Steering arm for a toy car's servo, with an overload cam at its root. Heights are from the underside of the nylon hub that it sits on.

The hub, 9 mm across at height 2.3 and 8.4 at the top, has a ridge square to the arm: peak at 7, 2.5 mm radius, flanks at 43°. A post on its axis, 3.85 mm at height 2.7 with 0.6° draft, guides the arm. Round it is a well, floor at 2.7, 5.7 across, widening to 7.3 above 4.3. Two curved slots in line with the arm, 2.85 to 3.8 mm radius, floor at 0.9, stop a 1.8 mm key at 46° each way.

A spring, up to 5.75 mm across, presses on the arm at 4.9 with 17 to 34 N. The arm rises 2.3 mm as it turns.

A ball, 3.5 long, hangs from a 2 by 8 mm tapping screw, centred 13.4 mm out at height 0.75. At stall it takes 13.4 N across the arm, and at full lock as much again along it. Dust and knocks are normal; 200,000 a year.

The ball hangs low while the spring needs depth, so the beam runs high and a boss drops to the ball at 2.5. The beam is 5 by 4.4 mm. At the inner end of its coring pocket, 13.4 N × 8 mm bends it sideways and 13.4 N × 6.9 mm up or down, about 15 MPa together. PA6-GF30 keeps it stiff; the pocket, 2 mm wide and 2.8 deep, evens out the wall.

The underside is the exact negative of the ridge. A sleeve reaches down the post to 2.9, close to the ball's line of force, and guides the arm over nearly 2 mm with 0.08 mm of play. It stays clear of the well's floor, so that the ridge alone carries the arm.

Two dogs, 1.8 wide and about 0.7 thick, run in the slots. At the stop, 0.18 N m puts 27 N on each, about 21 MPa in shear. They also bend there: the arm has risen, so only their lowest 0.7 mm meets the slots' ends, and 27 N × 1.4 mm gives about 100 MPa. Moist PA6-GF30 breaks at little more, so this needs a test on moist arms.

The spring sits in a 5.85 mm pocket. The ball's screw gets a 1.7 mm pilot, with 4.5 mm of thread. The arm is moulded along its axis.

The model, in FreeCAD:

```python
"""Arm."""

import math
import FreeCAD as App
import Part
from FreeCAD import Vector

DRAFT = 0.6
FIT = 0.05
LEAD_IN = 0.3
LEAN = math.tan(math.radians(DRAFT))
TIP_ROOM = 0.7
BORE_MOUTH = 0.15
SKIRT_D = 9.4
CAM_PEAK, CAM_ANGLE, CAM_R = 7, 43, 2.5
POST_D, POST_TOP = 3.85, 14
ARM_R, ARM_TOP, ARM_DEEP, ARM_HUB_D, ARM_EDGE, ARM_BLEND = 13.4, 9.6, 4.4, 9, 0.6, 0.7
ARM_W = 5  # width
ARM_LOW, BEAM_EDGE, TIP_D, TIP_Z = 3.9, 0.4, 3.1, 2.5
CORE_W, CORE_L, CORE_DEEP = 2, 4.6, 2.8  # pocket under the beam
WELL_Z, SLEEVE_GAP, SLEEVE_TIP_D, SLEEVE_D, SLEEVE_FLARE, ARM_PLAY = 2.7, 0.1, 5.5, 7.1, (4.1, 4.5), 0.08
SLEEVE_Z = WELL_Z + 2 * SLEEVE_GAP  # only the cam carries the arm
DOG_Z, DOG_IN, DOG_OUT, DOG_W = 1.1, 2.95, 3.7, 1.8
SPRING_D = 5.7
SPRING_L = 9.1
SPRING_PLAY = 0.15
BALL_L = 3.5
TAP_PILOT = 1.7
BALL_SCREW_L = 8
UP = Vector(0, 0, 1)


def outline(points):
    """A face in the XZ plane from its corners (x, z)."""
    corners = [Vector(x, 0, z) for x, z in points]
    return Part.Face(Part.makePolygon(corners + corners[:1]))


def turned(face):
    return face.revolve(Vector(0, 0, 0), UP, 360)


def plan(inset, z):
    """The arm's outline seen from above, drawn in by the inset."""
    r, w, blend = ARM_HUB_D / 2 - inset, ARM_W / 2 - inset, ARM_BLEND + inset
    reach = ARM_HUB_D / 2 + ARM_BLEND
    cy = ARM_W / 2 + ARM_BLEND
    cx = -math.sqrt(reach**2 - cy**2)
    hub_x, hub_y = cx * r / reach, cy * r / reach
    way = Vector(-cx / reach, -cy / reach - 1, 0).normalize()
    mid_x, mid_y = cx + blend * way.x, cy + blend * way.y
    curves = [
        Part.Arc(Vector(hub_x, -hub_y, z), Vector(r, 0, z), Vector(hub_x, hub_y, z)),
        Part.Arc(Vector(hub_x, hub_y, z), Vector(mid_x, mid_y, z), Vector(cx, w, z)),
        Part.LineSegment(Vector(cx, w, z), Vector(-ARM_R, w, z)),
        Part.Arc(Vector(-ARM_R, w, z), Vector(-ARM_R - w, 0, z), Vector(-ARM_R, -w, z)),
        Part.LineSegment(Vector(-ARM_R, -w, z), Vector(cx, -w, z)),
        Part.Arc(Vector(cx, -w, z), Vector(mid_x, -mid_y, z), Vector(hub_x, -hub_y, z)),
    ]
    return Part.Wire([curve.toShape() for curve in curves])


def slot(x, length, width, z):
    """A slot along X, centred on x, with its overall length."""
    r = width / 2
    x0, x1 = x - length / 2 + r, x + length / 2 - r
    curves = [
        Part.LineSegment(Vector(x0, -r, z), Vector(x1, -r, z)),
        Part.Arc(Vector(x1, -r, z), Vector(x1 + r, 0, z), Vector(x1, r, z)),
        Part.LineSegment(Vector(x1, r, z), Vector(x0, r, z)),
        Part.Arc(Vector(x0, r, z), Vector(x0 - r, 0, z), Vector(x0, -r, z)),
    ]
    return Part.Wire([curve.toShape() for curve in curves])


def bore(d, z0, z1, mouth=LEAD_IN):
    """A round hole from z0 to z1, with a lead-in of that size at z0."""
    way = math.copysign(1, z1 - z0)
    return turned(outline([(0, z0), (d / 2 + mouth, z0), (d / 2, z0 + way * mouth), (d / 2, z1), (0, z1)]))


def cam():
    """All that lies under the V: one rounded ridge across the hub, which gives a peak on each side."""
    slope = math.radians(CAM_ANGLE)
    x, z = CAM_R * math.sin(slope), CAM_PEAK - CAM_R * (1 - math.cos(slope))
    foot = x + z / math.tan(slope)
    y = -SKIRT_D
    top = Part.Arc(Vector(-x, y, z), Vector(0, y, CAM_PEAK), Vector(x, y, z)).toShape()
    sides = Part.makePolygon([Vector(x, y, z), Vector(foot, y, 0), Vector(-foot, y, 0), Vector(-x, y, z)])
    return Part.Face(Part.Wire([top] + sides.Edges)).extrude(Vector(0, 2 * SKIRT_D, 0))


def sleeve():
    """The arm's sleeve."""
    low, high = SLEEVE_FLARE
    tip_r, r = SLEEVE_TIP_D / 2, SLEEVE_D / 2
    side = [(0, SLEEVE_Z), (tip_r, SLEEVE_Z), (tip_r + (low - SLEEVE_Z) * LEAN, low), (r, high), (r + (ARM_TOP - high) * LEAN, ARM_TOP), (0, ARM_TOP)]
    return turned(outline(side))


def post(play):
    """The hub's post, or with play the arm's bore, which has the same draft."""
    r, height = (POST_D + play) / 2, POST_TOP - WELL_Z
    return Part.makeCone(r, r - height * LEAN, height, Vector(0, 0, WELL_Z))


def blended_boss(side):
    """A round boss under the beam, from its side's points (r, z) upward, with a blend into the beam."""
    r, under = side[-1][0], ARM_TOP - ARM_DEEP
    points = [(r + ARM_BLEND, under), (0, under), (0, side[0][1]), *side, (r, under - ARM_BLEND)]
    corners = [Vector(x, 0, z) for x, z in points]
    bulge = ARM_BLEND * (1 - math.sqrt(0.5))
    blend = Part.Arc(corners[-1], Vector(r + bulge, 0, under - bulge), corners[0]).toShape()
    return turned(Part.Face(Part.Wire(Part.makePolygon(corners).Edges + [blend])))


under, root = ARM_TOP - ARM_DEEP, SLEEVE_TIP_D / 2 - LEAD_IN
dog = [(DOG_IN + FIT, DOG_Z), (DOG_OUT - FIT, DOG_Z), (DOG_OUT, under), (root, under), (root, SLEEVE_Z), (DOG_IN, SLEEVE_Z)]
tip = Vector(-ARM_R, 0, 0)

arm = Part.makeLoft([plan((ARM_TOP - TIP_Z) * LEAN, TIP_Z), plan(0, ARM_TOP)], True, True)
arm = arm.makeFillet(ARM_EDGE, [e for e in arm.Edges if e.CenterOfMass.z > ARM_TOP - 0.01])

# free room under the beam
room = Part.makeBox(4 * ARM_R, 2 * ARM_HUB_D, under, Vector(-2 * ARM_R, -ARM_HUB_D, 0))
room = room.cut(blended_boss([(ARM_HUB_D / 2 + FIT, ARM_LOW)]))
room = room.cut(blended_boss([(TIP_D / 2, TIP_Z), (ARM_W / 2 + FIT, ARM_LOW)]).translated(tip))
arm = arm.cut(room).removeSplitter()
arm = arm.cut(cam()).removeSplitter()

beam_edges = [
    e for e in arm.Edges
    if isinstance(e.Curve, (Part.Line, Part.LineSegment))
    and abs(e.CenterOfMass.z - under) < 0.01
    and e.BoundBox.YLength < 0.01
    and e.BoundBox.ZLength < 0.01
]
arm = arm.makeFillet(BEAM_EDGE, beam_edges)
arm = arm.fuse(sleeve()).removeSplitter()

# the two dogs
dogs = turned(outline(dog)).common(Part.makeBox(ARM_HUB_D, DOG_W, ARM_TOP, Vector(-ARM_HUB_D / 2, -DOG_W / 2, 0)))
arm = arm.fuse(dogs).removeSplitter()

arm = arm.cut(post(ARM_PLAY)).removeSplitter()
mouth_edges = [
    e for e in arm.Edges
    if isinstance(e.Curve, Part.Circle)
    and abs(e.CenterOfMass.z - SLEEVE_Z) < 0.01
    and e.Curve.Radius < (POST_D + ARM_PLAY) / 2 + 0.01
]
arm = arm.makeChamfer(BORE_MOUTH, mouth_edges)
arm = arm.cut(bore(SPRING_D + SPRING_PLAY, ARM_TOP, POST_TOP - SPRING_L))  # spring seat

core_x = (ARM_W - ARM_HUB_D) / 4 - ARM_R / 2
narrowing = 2 * CORE_DEEP * math.tan(math.radians(2))
core = Part.makeLoft([
    slot(core_x, CORE_L, CORE_W, under),
    slot(core_x, CORE_L - narrowing, CORE_W - narrowing, under + CORE_DEEP),
], True, True)
arm = arm.cut(core)
arm = arm.cut(bore(TAP_PILOT, TIP_Z, TIP_Z - BALL_L + BALL_SCREW_L + TIP_ROOM, BORE_MOUTH).translated(tip))

result = arm.removeSplitter()
Part.show(result)
```
